- Gives a padded armrest a flat seat on a round tube, on a walking trainer for children.
- Tube: stainless, 22 mm across, horizontal. Measured from the pad's middle, its straight bare length runs 83 mm back to a bend and 92 mm forward to a foam grip.
- Pad: 240 x 86 mm, on a thin metal base 190 x 46 mm that rests on this part.
- Two M4 screws come up through tube and board into the base, 30 mm either side of the middle.
- Load: a child leans with 200 N, at worst on the pad's edge, 43 mm off the tube's axis.
- Wiped with disinfectant; nothing may catch sleeves.
- Two per trainer, 200 a year.

A pad screwed straight onto a round tube rocks. A flat plate on top of the tube gives it a seat 50 mm wide, a little more than the pad's base.

Leaning on the pad's edge bends the plate along the tube with 200 x 43 = 8.6 N m. The plate is 150 mm long, less two 5 mm holes, and 2 mm thick. That makes 92 MPa, under half of what 304 bears before it yields. The length also fits the straight part of the tube, with 8 mm to spare before the bend.

I choose 304 because the tube is stainless: the plate is TIG welded to it and neither needs paint. The corners are rounded to 22 mm, so the ends are nearly half-round and stay hidden under the pad. The holes are 0.5 mm over the usual M4 clearance, to take up the weld's error. It is laser-cut and tumbled.

The part in build123d (millimetres):

```python
"""Pad board."""

import math
from build123d import *

REST_BOARD = (150, 50, 2)
REST_SCREW = 30
CLEAR = {3: 3.4, 4: 4.5, 5: 5.5, 6: 6.6, 8: 9}
UP = (0, 0, 1)
STANDING = (Align.CENTER, Align.CENTER, Align.MIN)
CUT = Mode.SUBTRACT


def seat(origin, z=UP, x=None):
    return Location(Plane(origin=origin, z_dir=z, x_dir=x))


def grid(xs, ys, zs):
    return [(x, y, z) for x in xs for y in ys for z in zs]


def about(middle, half):
    return middle - half, middle + half


def across(point, half):
    return grid(about(point[0], half), [point[1]], [point[2]])


def path(points, close=False):
    """Lines through (x, y); a third number rounds that corner, or chamfers it if negative."""
    corners = []
    for k, point in enumerate(points):
        here = Vector(*point[:2])
        if len(point) < 3:
            corners.append([here])
            continue
        a, b = ((Vector(*points[j % len(points)][:2]) - here).normalized() for j in (k - 1, k + 1))
        half, r = math.radians(a.get_angle(b)) / 2, point[2]
        reach = r / math.tan(half) if r > 0 else -r
        middle = [here + (a + b).normalized() * (r / math.sin(half) - r)] if r > 0 else []
        corners.append([here + a * reach, *middle, here + b * reach])
    edges = []
    for k, corner in enumerate(corners):
        if len(corner) > 1:
            edges.append(Edge.make_three_point_arc(*corner) if len(corner) == 3 else Edge.make_line(*corner))
        onward = corners[(k + 1) % len(corners)][0]
        if (close or k + 1 < len(corners)) and (onward - corner[-1]).length > 1e-6:
            edges.append(Edge.make_line(corner[-1], onward))
    return Wire(edges)


def outline(points):
    return Face(path(points, close=True))


def prism(face, plane, start, end, mode=Mode.ADD):
    extrude(plane.offset(start) * face, amount=end - start, dir=plane.z_dir, mode=mode)


def cutout(points, way, d, depth):
    """Round holes that are cut with the outline, or printed."""
    with Locations([seat(point, way) for point in points]):
        Cylinder(d / 2, depth, align=STANDING, mode=CUT)


def rounded(width, height, r, x=0, y=0):
    return outline([(x + a * width / 2, y + b * height / 2, r) for a, b in ((-1, -1), (1, -1), (1, 1), (-1, 1))])


with BuildPart() as board:
    prism(rounded(*REST_BOARD[:2], 22), Plane.XY, 0, REST_BOARD[2])
    cutout(across((0, 0, 0), REST_SCREW), UP, CLEAR[4] + 0.5, REST_BOARD[2])

result = board.part
```
